- Palm-side lever of bypass pruning shears: backs the fixed counter blade and forms one handle. 50,000 a year.
- Datum: pivot axis, cutting plane z = 0; x toward the hand, y toward the palm (mm).
- Pivot bolt: 7.95 journal. Bearing plate: on z = 7.5, M4 screw at (16.5, 13.8).
- Counter blade: z = 0 to 2.8, bore 11.06, back edge an arc through (-70.3, 3.4), (-51.2, -11.5), (-9.5, -14.5); 2 mm rivets at (-47.6, -9.4), (-27.3, -11.3).
- Spring: bore 4.8, seated at (37.3, 11.2), facing (39.3, -5.2).
- Rubber buffer: barbed 5.2 stem, at (22.1, 3.8, 2.3).
- The other lever stops at -98° when open, 14 from the pivot, and at 14.3° when overclosed, 19 to 26 out.
- Its head turns behind z = -2.8, reaching 15.6 from the pivot on the palm side.
- A 1.5 coat brings the grip to 13 × 17 at x = 45.
- 600 N at x = 100 without yielding; low mass; rain.

The grip leaves about 10.2 × 14 mm of metal at x = 45. There 600 N makes 33,000 N·mm, and with rounded, drafted sides the stress is about 195 MPa. Aluminium 6061-T6, at 240 MPa, carries that at a third of steel's weight; sharp corners at the lap and post will still yield locally.

At 50,000 a year the lever is drop-forged, with 4 degrees of draft and the spring post in the parting. Milling then cuts the lap for the counter blade 2.8 mm in front of the cutting plane. It leaves an 11 mm spigot, which centres the counter blade, and a 1.5 mm high lip behind its back edge, which takes the cutting force off the rivets. Countersinks in the front face take the rivets' tails, so these can be dressed flush.

Both stop faces are milled, because forged ones would vary too much. The plate's screw gets 10 mm of blind M4 thread. The buffer's pocket is 5 mm across, so the barbs grip.

CAD program (CadQuery, mm):

```python
"""Hook handle."""

from math import degrees, radians, tan

import cadquery as cq

HALF = 7.5  # cutting plane to either face of the handles
STEEL = 2.8  # blade and counter blade as ground
DRAFT, EDGE_R, STOCK = 4, 0.8, 1.5
HOOK_SHOULDER = [(15.6, 3.2, 1.6), (27.2, 4.2, 3), (34, 11.5, 0), (23.5, 30.2, 0)]
HOOK_HEAD = [(-73.4, 9.9, 1.15), (-52, -13.1), (-9.5, -14.4, 20), (0, -16, 3), (10, -8.8, 8),
             (13.7, -2.6, 8), *HOOK_SHOULDER, (1.5, 15.3, 10), (-10.1, 11.6, 10), (-19.3, -3.7, 13), (-50, -4.6)]
HOOK_BLOCK = [*HOOK_SHOULDER, (1.5, 15.3, 1.6), (10.7, 10.7)]  # the part of full thickness
HOOK_LAP_R = 17  # room for the other lever behind the hook
SPIGOT_D, SPIGOT_Z = 11, 0.3  # centres the counter blade on the pivot before it is riveted
LIP_FROM, LIP_TO = -58, -20  # a lip behind the counter blade takes the cut off the rivets
SQUEEZE, PAD_ANGLE, PAD_GAP = 1.8, 12.5, 0.3  # past the latched place the bumper gives until a milled pad meets
PAD_TO = 32
OPENING, STOP_ANGLE, STOP_R = 40, -58, 14  # the shoulder that ends the opening
STEP_ANGLE, STEP_R = STOP_ANGLE - OPENING, 2  # it meets a step that runs across both hook and counter blade
COAT, COAT_FROM = 1.5, 0.7  # moulded on instead of dipped
PALM_RIBS = [
    (19.3, 27.9, 29.2, 7.9, 8.5, 1), (22.3, 29.9, 30.8, 9, 8.5, 1), (25.2, 31.8, 32.2, 10.4, 8.5, 0.95),
    (27.7, 31.8, 33.6, 11.3, 8.5, 0.9), (32, 28.7, 36.3, 11.8, 8.5, 0.8), (37, 26.2, 39.5, 11.8, 8.5, 0.7),
    (43, 24.9, 43.5, 11.6, 8.5, 0.6), (50, 24.8, 50, 11.9, 8.5, 0.55), (60, 25.7, 60, 13.2, 8.5, 0.5),
    (70, 26.8, 70, 15, 8.5, 0.5), (80, 27.9, 80, 16.7, 8.5, 0.5, 0.3), (90, 28.6, 90, 17.6, 8.5, 0.5, 0.1),
    (100, 28.8, 100, 17.6, 8.5, 0.5, -0.1), (110, 28.3, 110, 17.1, 8.5, 0.5, -0.2), (120, 27.4, 120, 16.5, 8.3, 0.5, -0.3),
    (128, 26.3, 128, 16, 7.8, 0.45, -0.3), (134, 25.1, 134, 15.9, 6.7, 0.35, -0.2), (138, 23.6, 138, 16.5, 4.8, 0.2, -0.1),
    (140.1, 22, 140.1, 17.7, 2.9, 0), (141, 20.7, 141, 18.9, 1.2, 0)]
ANVIL_BACK = [(-70.3, 3.4, 12), (-51.2, -11.5), (-9.5, -14.5, 20)]
RIVETS = [(-47.6, -9.4), (-27.3, -11.3)]
RIVET_D, RIVET_TAIL, TAIL_ANGLE = 2.1, 3.2, 60  # GB/T 869 2x10, swollen to fill its hole and countersink
BORE = 8
M4 = 4
LOCK_ANGLE, LOCK_R = 40, 21.5
TAP_DEPTH, TAP_DRILL, DRILL_DEPTH = 10, 3.3, 12
SPRING_FOOT, SPRING_LEAN, SPRING_L = (39.3, -5.2), 7, 16.5
POST_D, POST_L, COLLAR_D = 4.4, 4, 7
BUMPER_AT, BUMPER_LEAN = (22.1, 3.8, 2.3), 5
POCKET_D = 5
POCKET_L = 6
X, Z = cq.Vector(1, 0, 0), cq.Vector(0, 0, 1)
LOCK_SCREW = cq.Location((0, 0, 0), (0, 0, 1), LOCK_ANGLE) * cq.Location((LOCK_R, 0, HALF))
SPRING_SEAT = cq.Location((*SPRING_FOOT, 0), (0, 0, 1), SPRING_LEAN) * cq.Location((0, 0, 0), (1, 0, 0), -90)
SPRING_TOP = SPRING_SEAT * cq.Location((0, 0, SPRING_L), (1, 0, 0), 180)
BUMPER_SEAT = cq.Location(BUMPER_AT, (0, 0, 1), BUMPER_LEAN) * cq.Location((0, 0, 0), (1, 0, 0), -90)


def profile(points):
    """The face inside an outline."""
    ring = [*points, points[0]]
    outline = cq.Workplane("XY").moveTo(*points[0][:2])
    for k, (a, b) in enumerate(zip(ring, ring[1:])):
        if len(b) == 2:
            outline = outline.threePointArc(b, ring[k + 2][:2])
        elif len(a) == 3:
            outline = outline.lineTo(*b[:2])
    face = cq.Face.makeFromWires(outline.wire().val())
    for x, y, radius in (p for p in points if len(p) == 3 and p[2]):
        corner = cq.Workplane(obj=face).vertices(cq.selectors.NearestToPointSelector((x, y, 0)))
        face = face.fillet2D(radius, corner.vals())
    return face


def turned(points):
    """An outline of (radius, z), revolved about z."""
    face = profile(points).rotate(cq.Vector(0, 0, 0), X, 90)
    return cq.Solid.revolve(face, 360.0, cq.Vector(0, 0, 0), Z)


def slab(face, height, edge=EDGE_R, angle=DRAFT):
    """A forged pad that tapers away from the parting, which is at z = 0."""
    rise, inset = Z * height, abs(height) * tan(radians(angle))
    feet = []
    for foot in face.outerWire().Edges():
        # the side of the edge on which the metal lies
        probe = foot.positionAt(0.5) + Z.cross(foot.tangentAt(0.5)) * 0.01
        inside = face.distance(cq.Vertex.makeVertex(*probe.toTuple())) < 1e-6
        feet.append((foot, 1 if inside else -1))

    def lifted(corner):
        """Where the drafted edge from a corner of the outline ends."""
        a, b = [Z.cross(foot.tangentAt(t)) * side for foot, side in feet for t in (0, 1)
                if (foot.positionAt(t) - corner).Length < 1e-4]
        return corner + (a + b) * (inset / (1 + a.dot(b))) + rise

    walls, rim = [], []
    for foot, side in feet:
        first, last = foot.positionAt(0), foot.positionAt(1)
        start, end = lifted(first), lifted(last)
        if foot.geomType() == "LINE":
            walls.append(cq.Face.makeFromWires(cq.Wire.makePolygon([first, last, end, start], close=True)))
            rim.append(cq.Edge.makeLine(start, end))
        else:
            centre = foot.arcCenter()
            axis = (first - centre).cross(foot.tangentAt(0))
            wedge = cq.Face.makeFromWires(cq.Wire.makePolygon([first, start, first + rise], close=True))
            sector = cq.Solid.revolve(wedge, degrees(foot.Length() / foot.radius()), centre, centre + axis)
            walls.append(cq.Workplane(obj=sector).faces("%CONE").val())
            middle = foot.positionAt(0.5) + Z.cross(foot.tangentAt(0.5)) * (side * inset) + rise
            rim.append(cq.Edge.makeThreePointArc(start, middle, end))
    top = cq.Face.makeFromWires(cq.Wire.assembleEdges(rim))
    pad = cq.Workplane(obj=cq.Solid.makeSolid(cq.Shell.makeShell([face, *walls, top])))
    if edge:
        pad = pad.faces(">Z" if height > 0 else "<Z").edges().fillet(edge)
    return pad


def rib_plane(rib):
    outer, inner = cq.Vector(*rib[:2]), cq.Vector(*rib[2:4])
    return cq.Plane((outer + inner) * 0.5, outer - inner, (outer - inner).cross(Z))


def lofted(ribs):
    """A smooth body through ribs, whose sides lean in from z = 0 by the draft."""
    wires = []
    for rib in ribs:
        wide, high, quarters = (cq.Vector(*rib[:2]) - cq.Vector(*rib[2:4])).Length / 2, rib[4], []
        lean = high * tan(radians(DRAFT))
        for out, up, full in ((1, 1, rib[5]), (-1, 1, rib[-1]), (-1, -1, rib[-1]), (1, -1, rib[5])):
            side, corner = 0.41 + 0.5 * full, 0.78 + 0.22 * full
            poles = [(1, 0), (1, side), (corner, corner), (side, 1), (0, 1)][::out * up]
            quarters.append(cq.Edge.makeBezier(
                [cq.Vector(out * u * (wide - lean * v), up * v * high, 0) for u, v in poles]))
        wires.append(cq.Wire.assembleEdges(quarters).moved(cq.Location(rib_plane(rib))))
    return cq.Solid.makeLoft(wires)


def shank(ribs):
    """The metal inside a grip: one coat smaller all round, and rooted in the head."""
    rails = [[cq.Vector(*rib[k:k + 2]) for rib in ribs] for k in (0, 2)]
    core = []
    for k, rib in enumerate(ribs[:-1]):
        ends = []
        for rail, other in (rails, rails[::-1]):
            along = (rail[k + 1] - rail[k]).normalized()
            if k:
                along = along + (rail[k] - rail[k - 1]).normalized()
            inward = along.cross(other[k] - rail[k]).cross(along).normalized()
            ends += (rail[k] + (inward if k else inward - along * 0.5) * COAT).toTuple()[:2]
        core.append((*ends, rib[4] - COAT, *rib[5:]))
    return lofted(core)


def bare_end(ribs):
    """All that lies ahead of a grip: head and coat meet at this drafted step."""
    first = rib_plane(ribs[0])
    back = COAT_FROM - 30 * tan(radians(DRAFT))
    return (
        cq.Workplane(cq.Plane(first.origin, first.zDir, first.xDir))
        .polyline([(COAT_FROM, 0), (back, 30), (-150, 30), (-150, -30), (back, -30)])
        .close()
        .extrude(100, both=True)
    )


def hook_forging():
    """The handle before it is machined, but without the boss, down to z = 0.3 or below, that the spigot is milled from."""
    post = turned([(0, -5, 0), (COLLAR_D / 2, -5, 0), (COLLAR_D / 2, -0.1, 0.3), (POST_D / 2, 0, 0),
                   (POST_D / 2 - 0.5, POST_L, 1.2), (0, POST_L, 0)])
    return (
        slab(profile(HOOK_HEAD), HALF - STEEL)
        .union(slab(profile(HOOK_HEAD), -STOCK, edge=0))
        .union(slab(profile(HOOK_BLOCK), -(HALF + STEEL)))
        .translate((0, 0, STEEL))
        .intersect(bare_end(PALM_RIBS))
        .union(cq.Workplane(obj=shank(PALM_RIBS)))
        .union(cq.Workplane(obj=post.moved(SPRING_TOP)))
    )


def tapped_hole():
    """A blind M4 hole, down from z = 0."""
    return turned([(0, 0, 0), (M4 / 2, 0, 0), (M4 / 2, -TAP_DEPTH, 0), (TAP_DRILL / 2, -TAP_DEPTH, 0),
                   (TAP_DRILL / 2, -DRILL_DEPTH, 0), (0, -DRILL_DEPTH - 0.3 * TAP_DRILL, 0)])


back = cq.Edge.makeThreePointArc(*[cq.Vector(*point[:2]) for point in ANVIL_BACK])
lip = (
    cq.Workplane("XY", origin=(0, 0, STEEL))
    .moveTo((LIP_FROM + LIP_TO) / 2, -25 / 2)
    .rect(LIP_TO - LIP_FROM, 25)
    .extrude(-2 * HALF)
    .cut(
        cq.Workplane("XY", origin=(0, 0, STEEL))
        .moveTo(back.arcCenter().x, back.arcCenter().y)
        .circle(back.radius())
        .extrude(-2 * HALF)
    )
)
# lap for the counter blade
lap = (
    cq.Workplane("XY", origin=(0, 0, STEEL))
    .circle(HOOK_LAP_R)
    .extrude(-2 * HALF)
    .union(cq.Workplane("XY", origin=(0, 0, STEEL)).moveTo(-40, 0).rect(80, 50).extrude(-2 * HALF))
    .cut(lip)
)
# the face that the other handle's pad meets
pad = (
    cq.Workplane("XY")
    .box(PAD_TO, 10, 2 * HALF, centered=False)
    .translate((0, -10, PAD_GAP - STEEL - 2 * HALF))
    .rotate((0, 0, 0), (0, 0, 1), PAD_ANGLE + SQUEEZE)
)
# the step that ends the opening
step = (
    cq.Workplane("XY")
    .box(10, 12, 2 * HALF, centered=False)
    .edges("|Z")
    .fillet(STEP_R)
    .translate((STOP_R - STEP_R, 0, -HALF))
    .rotate((0, 0, 0), (0, 0, 1), STEP_ANGLE)
)
spigot = cq.Workplane("XY", origin=(0, 0, SPIGOT_Z)).circle(SPIGOT_D / 2).extrude(STEEL - SPIGOT_Z)
pocket = turned([(0, -1, 0), (POCKET_D / 2, -1, 0), (POCKET_D / 2, POCKET_L, 0),
                 (0, POCKET_L + 0.3 * POCKET_D, 0)])

result = (
    hook_forging()
    .cut(lap)
    .cut(pad)
    .cut(step)
    .union(spigot)
    .copyWorkplane(cq.Workplane("XY", origin=(0, 0, HALF)))
    .pushPoints([(0, 0)])
    .hole(BORE)
    .pushPoints(RIVETS)
    .cskHole(RIVET_D, RIVET_TAIL, TAIL_ANGLE)
    .cut(cq.Workplane(obj=tapped_hole().moved(LOCK_SCREW)))
    .cut(cq.Workplane(obj=pocket.moved(BUMPER_SEAT)))
)
```
